- Purpose: steadies the outer end of a toy's crank, so that the crank does not hang from its inner bearings alone.
- Datum: crank axis; levels from the robot's middle plane.
- Journal: 9.4 mm, turning on the crank axis at about 110 rpm. Free length between its shoulder at level 54.4 and a cap at 58.6.
- Fixed post, 31 mm below: 8.1 mm round with two flats 6.4 mm apart, one facing the crank axis and one facing away from it, tapering 0.6° a side, from level 47.9 to its end at 55.4. A pilot in the end takes a 2.6 mm tapping screw.
- A leg slides on the post below that by a slot 8.5 mm wide, its outer face at level 47.8, and must not come off.
- A snap-on cap covers the screw: it needs a 9.4 mm seat, 3 mm high, with an 8.6 mm neck at its foot, from level 58.6.
- Load: 30 N on the journal, fore and aft.
- Two per robot, 20,000 robots a year.

With 30 N on the journal, 31 mm from the post, the tie must resist 0.93 N m of turning. Friction under one small screw cannot be trusted with that, so the socket fits the post's two flats. They taper, and the socket is 0.03 mm narrower than the post, so the screw presses out the play as it draws the tie down, until the socket's floor lands on the post's end. A socket moulded more than 0.03 mm too wide keeps some play, which the screw cannot take up. Moulding can err by that much, so the mould's core for the socket must start 0.1 mm too thick across the flats and be ground down until the socket, screwed home, grips both posts of a trial robot.

A 13 mm sleeve round the socket reaches inward to level 48.0. It gives the flats their length and also keeps the leg on its post, with 0.2 mm of play. The screw bears on a 2 mm floor inside the cap's seat, so the cap hides it.

The arm is a polycarbonate I-section, 3.8 mm thick and 10 mm wide at the waist. This leaves 0.2 mm to the journal's shoulder and to the cap. The journal bore is 9.6 mm. The neck under the cap's seat is a true undercut, because the arm lies below it, so the mould has two side-moving jaws there.

The part in CadQuery (millimetres):

```python
"""Tie. The origin is on the crank axis at level 56.5, the middle of the arm's thickness; z points outward and y away from the post."""

import math
import cadquery as cq

DRAFT, FINE_DRAFT = 1, 0.6
PLAY = 0.2
LIGHT_GRIP = 0.03
LEAD_IN = 0.3
POST_DROP = 31
WEB = 1.6
HUB_T = 5
EDGE_R = 0.5
THRUST_LEVEL = 42.6  # the faces that the legs run against
LEG_LEVEL = THRUST_LEVEL + PLAY + HUB_T / 2
YOKE_LEVEL = LEG_LEVEL + PLAY + HUB_T
HIP_CAP_LEVEL = LEG_LEVEL + HUB_T / 2 + PLAY
KNEE_CAP_LEVEL = YOKE_LEVEL + HUB_T / 2 + PLAY
CHEEK_T, TIE_T = 1.2, 3.8
TIE_LEVEL = KNEE_CAP_LEVEL + CHEEK_T + PLAY + TIE_T / 2
TIE_CAP_LEVEL = TIE_LEVEL + TIE_T / 2 + PLAY
SNUG = 0.06
SEAT_D = 9.4
SEAT_H = 3
SEAT_BORE = 6.2
NECK_D, NECK_H, NECK_RAMP = 8.6, 0.7, 0.4  # the groove that the cap's bead snaps into
POST_TOP = 55.4
TIE_FLOOR = 2
POST_KEY_D, POST_FLATS = 8.1, 6.4  # the end that keys the tie
FRAME_HOLE = 2.8
TIE_TOP_R, TIE_FOOT_R, TIE_W, TIE_RIM, TIE_SLEEVE_D = 9, 8, 10, 2.2, 13


def disc(d, at=(0, 0)):
    return cq.Sketch().push([at]).circle(d / 2)


def flatted(d, flats, at=(0, 0)):
    return cq.Sketch().push([at]).circle(d / 2).rect(d + 1, flats, mode="i")


def raised(outline, start, end, draft=0):
    """Extrudes the outline from z = start to z = end; with draft it narrows on the way."""
    solid = cq.Workplane("XY").placeSketch(outline).extrude(abs(end - start), taper=draft)
    return (solid if end > start else solid.mirror("XY")).translate((0, 0, start))


def mouth(d, z, way, at=(0, 0)):
    """The lead-in of a hole that starts at z and runs the given way."""
    return raised(disc(d + 2 * LEAD_IN, at), z, z + way * 2 * LEAD_IN, 45)


def cap_groove(z, at=(0, 0)):
    top = NECK_H + NECK_RAMP
    return (
        cq.Workplane("XZ", origin=(*at, z))
        .polyline([(NECK_D / 2, 0), (SEAT_D / 2 + 1, 0), (SEAT_D / 2 + 1, top), (SEAT_D / 2, top), (NECK_D / 2, NECK_H)])
        .close()
        .revolve(360, (0, 0, 0), (0, 1, 0))
    )


def ribbed(outline, thick, rim, lands):
    """A plate of I-section: a web inside a rim. The lands keep the full thickness."""
    panel = cq.Sketch().face(outline.offset2D(-rim)[0])
    for d, at in lands:
        panel = panel.push([at]).circle(d / 2, mode="s").reset()
    half = (
        raised(cq.Sketch().face(outline), 0, thick / 2, DRAFT)
        .faces(">Z").edges().fillet(EDGE_R)
        .cut(raised(panel, thick / 2, WEB / 2, 2 * DRAFT))
    )
    return half.union(half.mirror("XY"))


top, post, blend = (0, 0), (0, -POST_DROP), 2
across = TIE_W / 2 + blend
foot_rise = math.sqrt((TIE_FOOT_R + blend) ** 2 - across ** 2)
top_fall = math.sqrt((TIE_TOP_R + blend) ** 2 - across ** 2)
foot_share, top_share = TIE_FOOT_R / (TIE_FOOT_R + blend), TIE_TOP_R / (TIE_TOP_R + blend)

# where the round ends meet the hollow blends, and the blends the straight sides
foot_x, foot_y = across * foot_share, foot_rise * foot_share - POST_DROP
top_x, top_y = across * top_share, -top_fall * top_share
side_x, side_low, side_high = TIE_W / 2, foot_rise - POST_DROP, -top_fall
outline = (
    cq.Workplane("XY")
    .moveTo(-foot_x, foot_y)
    .threePointArc((0, -POST_DROP - TIE_FOOT_R), (foot_x, foot_y))
    .tangentArcPoint((side_x, side_low), relative=False)
    .lineTo(side_x, side_high)
    .tangentArcPoint((top_x, top_y), relative=False)
    .threePointArc((0, TIE_TOP_R), (-top_x, top_y))
    .tangentArcPoint((-side_x, side_high), relative=False)
    .lineTo(-side_x, side_low)
    .tangentArcPoint((-foot_x, foot_y), relative=False)
    .close()
    .val()
)
sleeve_end, post_top, cap = HIP_CAP_LEVEL - TIE_LEVEL, POST_TOP - TIE_LEVEL, TIE_CAP_LEVEL - TIE_LEVEL

tie = (
    ribbed(outline, TIE_T, TIE_RIM, [(2 * TIE_TOP_R - 0.4, top), (2 * TIE_FOOT_R - 0.4, post)])
    .union(raised(disc(TIE_SLEEVE_D, post), -TIE_T / 2, sleeve_end, DRAFT))
    .union(raised(disc(SEAT_D, post), TIE_T / 2, cap + SEAT_H))
    .faces(">Z").edges().chamfer(LEAD_IN)
    .cut(cap_groove(cap, post))
    # the screw draws it down on the post's tapered flats, so that it cannot swing
    .cut(raised(flatted(POST_KEY_D + SNUG, POST_FLATS - LIGHT_GRIP, post), sleeve_end, post_top, FINE_DRAFT))
    .cut(raised(flatted(POST_KEY_D + 2 * LEAD_IN, POST_FLATS + 2 * LEAD_IN, post), sleeve_end, sleeve_end + 2 * LEAD_IN, 45))
    .cut(raised(disc(SEAT_BORE, post), cap + SEAT_H, post_top + TIE_FLOOR, DRAFT))
    .cut(raised(disc(FRAME_HOLE, post), post_top, post_top + TIE_FLOOR))
    .cut(raised(disc(SEAT_D + PLAY), -TIE_T, TIE_T))
    .cut(mouth(SEAT_D + PLAY, -TIE_T / 2, 1))
)

result = tie
```
